The lid of our gel tank keeps fingers out of live buffer and tells the power supply that it is closed. Coordinates in mm from the tank's centre: x towards the supply, z from the bench.

The tank's rim, 158×173 with R10.5 corners, is at z 68; its walls lean in 0.5 degrees downwards. The supply's face is at x 82. It has two slots at y ±57, 3.2 wide, open upwards and towards the tank, reaching x 94 and down to z 57. In each, a switch lever (0.15 N) must be held down to z 58.5 at x 89; free, it rises 2.6. The tank also slides into the supply along x with the lid on, and mustn't jam there.

Electrodes along y ±70 release 3.4 mL of gas a minute, plus vapour. Users watch the dye through the lid. A 20×108 warning label goes on top. We need 5,000 a year.

Clear PC, injection moulded, lets users watch the run. The lid rests on the rim with 0.3 mm of play, and its 2 mm skirt reaches 34 mm down. Lifted a few millimetres, it still covers the wall, so no finger gets in. The price is that it has to be raised level, since a tilted skirt wedges.

Two fins, 2.4 mm thick, reach into the slots with their undersides at z 58.5, exactly where the levers must be held. Their tips are pointed, to find the slots, and cut at 45 degrees underneath, so that they ride up onto the levers when the tank slides in. Rising 2.6 mm frees both levers. A slide in the mould forms the fins.

Four slits near each electrode, 102 mm long and 3.2 mm wide, let gas and vapour out but stop a finger. They stop short of the supply side, where a plain strip takes the label.

The part in build123d (millimetres):

```python
"""Lid. Deep skirt, vent slits over both electrodes, and two fins that work the lid switches."""

from math import radians, tan
from build123d import *

DRAFT, WALL = 0.5, 2.5
LEAN = tan(radians(DRAFT))
TOP = 68  # tank rim and module top
SIDES = (1, -1)  # rear (black, minus) and front (red, plus)
TANK_X, TANK_W, TANK_L, TANK_R = -82, 158, 173, 10.5
SKIRT, SKIRT_Z, LID_PLAY = 2, 34, 0.3
LID_TOP = TOP + WALL
SLIT_X, SLIT_Y, SLIT_L, SLIT_W, SLIT_PITCH, SLITS = 2.5, 63, 102, 3.2, 6, 4
FIN_Y, FIN_T, FIN_Z, FIN_H, FIN_END = 57, 2.4, 58.5, 9, 10.5
FIN_RAMP, FIN_LEAD, FIN_TAPER = 3.5, 0.6, 12

grow = LID_PLAY + (TOP - SKIRT_Z) * LEAN
root, tip = TANK_W / 2 + LID_PLAY + SKIRT / 2, FIN_END - TANK_X
with BuildPart() as lid:
    with BuildSketch(Plane.XY.offset(SKIRT_Z)):
        RectangleRounded(TANK_W + 2 * (grow + SKIRT), TANK_L + 2 * (grow + SKIRT), TANK_R + grow + SKIRT)
    extrude(amount=LID_TOP - SKIRT_Z, taper=DRAFT)
    fillet(lid.edges().group_by(Axis.Z)[-1], 2.5)
    with BuildSketch(Plane.XY.offset(SKIRT_Z)):
        RectangleRounded(TANK_W + 2 * grow, TANK_L + 2 * grow, TANK_R + grow)
    extrude(amount=TOP - SKIRT_Z, taper=DRAFT, mode=Mode.SUBTRACT)
    chamfer(lid.faces().sort_by(Axis.Z)[0].inner_wires()[0].edges(), 0.8)
    with BuildSketch(Plane.XY.offset(LID_TOP)):
        with Locations(*[(SLIT_X, s * SLIT_Y) for s in SIDES]), GridLocations(0, SLIT_PITCH, 1, SLITS):
            SlotOverall(SLIT_L, SLIT_W)
    extrude(amount=-WALL, taper=5, mode=Mode.SUBTRACT)
    with BuildSketch(Plane.YZ.offset(root)) as fins:
        with Locations(*[(s * FIN_Y, FIN_Z + FIN_H / 2) for s in SIDES]):
            Rectangle(FIN_T, FIN_H)
        chamfer(fins.vertices().group_by(Axis.Y)[0], FIN_LEAD)
    extrude(amount=tip - root, taper=DRAFT)
    with BuildSketch():  # pointed tips find the slots
        with Locations(*[(tip, s * FIN_Y) for s in SIDES]):
            Rectangle(2 * FIN_RAMP, 2 * FIN_T)
            Trapezoid(FIN_T, FIN_RAMP, 90 - FIN_TAPER, rotation=-90, align=(Align.CENTER, Align.MAX), mode=Mode.SUBTRACT)
    extrude(amount=TOP, mode=Mode.SUBTRACT)
    with BuildSketch(Plane.XZ):  # the ramp rides onto the lever when the tank is docked with its lid on
        Polygon((tip - FIN_RAMP, FIN_Z), (tip, FIN_Z), (tip, FIN_Z + FIN_RAMP), align=None)
    extrude(amount=TANK_L / 2, both=True, mode=Mode.SUBTRACT)

result = lid.part
```
